A rover backs onto a charging base, and this piece takes the current from one of the base's sprung contacts: 18 V, 2.5 A, dry rooms. It sits on a plastic bumper. Datum: the bumper's lower rear edge, at the middle of the contact.

- The rear face is upright and the underside level, with a 1 mm chamfer between them.
- The spring meets the rear face 9 mm up, and may be 5 mm off in any direction.
- A slot, 5.6 wide and 2.4 high, centred 20.4 mm up, runs 12.4 mm forward through bumper and wall.
- Two 1.8 mm pilot holes in the underside stand 9 mm apart, 5 mm ahead of the rear face.
- The lead inside ends in a push-on receptacle for a 4.8 x 0.8 tab.

Nothing else may stand further astern than this piece. Keep screws and plastic out of the current's way. We need 60 a year.

One strip can be contact face, fixing and terminal at once, so the current never crosses a joint before the receptacle. I take brass C260, which conducts, bends and takes the receptacle well. The receptacle sets the sheet at 0.8 mm. The tab's 4.8 x 0.8 = 3.8 mm² carries 2.5 A at 0.65 A/mm², so it stays cool.

The blank is laser-cut and bent square twice, with 0.8 mm inside radii. The lower one has room over the bumper's chamfer. The face is 16 mm wide and keeps that width to 18 mm up, so a spring 5 mm off centre still lands on flat metal. Above that it narrows to the tab, which runs 20 mm forward through the slot and leaves 7.6 mm inside for the receptacle.

The foot turns 8.5 mm under the bumper and has two 2.4 mm holes. Its screws hold the piece and carry no current, and their heads stay out of the spring's way.

CAD program (build123d, mm):

```python
"""Charge contact. The origin is the datum on the bumper's edge; y is up and z points astern. Its face, whose back lies on z = 0, meets the charging base's spring. The foot is screwed under the bumper, and the tab takes the lead inside, so no screw carries current."""

from build123d import *

SIDES = (-1, 1)
CUT = Mode.SUBTRACT
M2_HOLE = 2.4
CONTACT_W = 16
CONTACT_H = 20
CONTACT_T = 0.8
CONTACT_BEND_R = 0.8
CONTACT_FOOT, CONTACT_SCREW_AT, CONTACT_SCREW_SPAN, CONTACT_SHOULDER = 8.5, 5, 9, 2
CONTACT_TAB_W = 4.8
CONTACT_TAB_L = 20


def rect(u0, u1, v0, v1, mode=Mode.ADD):
    """A rectangle by its limits, in the open sketch."""
    with Locations(((u0 + u1) / 2, (v0 + v1) / 2)):
        Rectangle(abs(u1 - u0), abs(v1 - v0), mode=mode)


def discs(centres, d, mode=Mode.ADD):
    """Circles of one diameter, in the open sketch."""
    with Locations(*centres):
        Circle(d / 2, mode=mode)


def outline(*corners, mode=Mode.ADD):
    Polygon(*corners, align=None, mode=mode)


def flank(x):
    """Sketch plane in y and z; it extrudes toward +x."""
    return Plane.YZ.offset(x)


def front(y):
    """Sketch plane in x and z; it extrudes toward -y."""
    return Plane.XZ.offset(-y)


t, top = CONTACT_T, CONTACT_H + CONTACT_T
with BuildPart() as contact:
    with BuildSketch(flank(0)) as section:
        outline((-t, -CONTACT_FOOT), (0, -CONTACT_FOOT), (0, 0), (CONTACT_H, 0), (CONTACT_H, -CONTACT_TAB_L), (top, -CONTACT_TAB_L), (top, t), (-t, t))
        for corner, radius in (((0, 0), CONTACT_BEND_R), ((CONTACT_H, 0), CONTACT_BEND_R), ((-t, t), CONTACT_BEND_R + t), ((top, t), CONTACT_BEND_R + t)):
            fillet(section.vertices().sort_by_distance(corner)[0], radius)
    extrude(amount=CONTACT_W / 2, both=True)
    with BuildSketch():
        for s in SIDES:
            rect(s * CONTACT_TAB_W / 2, s * CONTACT_W, CONTACT_H - CONTACT_SHOULDER, top + t)
    extrude(amount=CONTACT_TAB_L, both=True, mode=CUT)
    with BuildSketch(front(0)):
        discs([(s * CONTACT_SCREW_SPAN / 2, -CONTACT_SCREW_AT) for s in SIDES], M2_HOLE)
    extrude(amount=t, mode=CUT)

result = contact.part
```
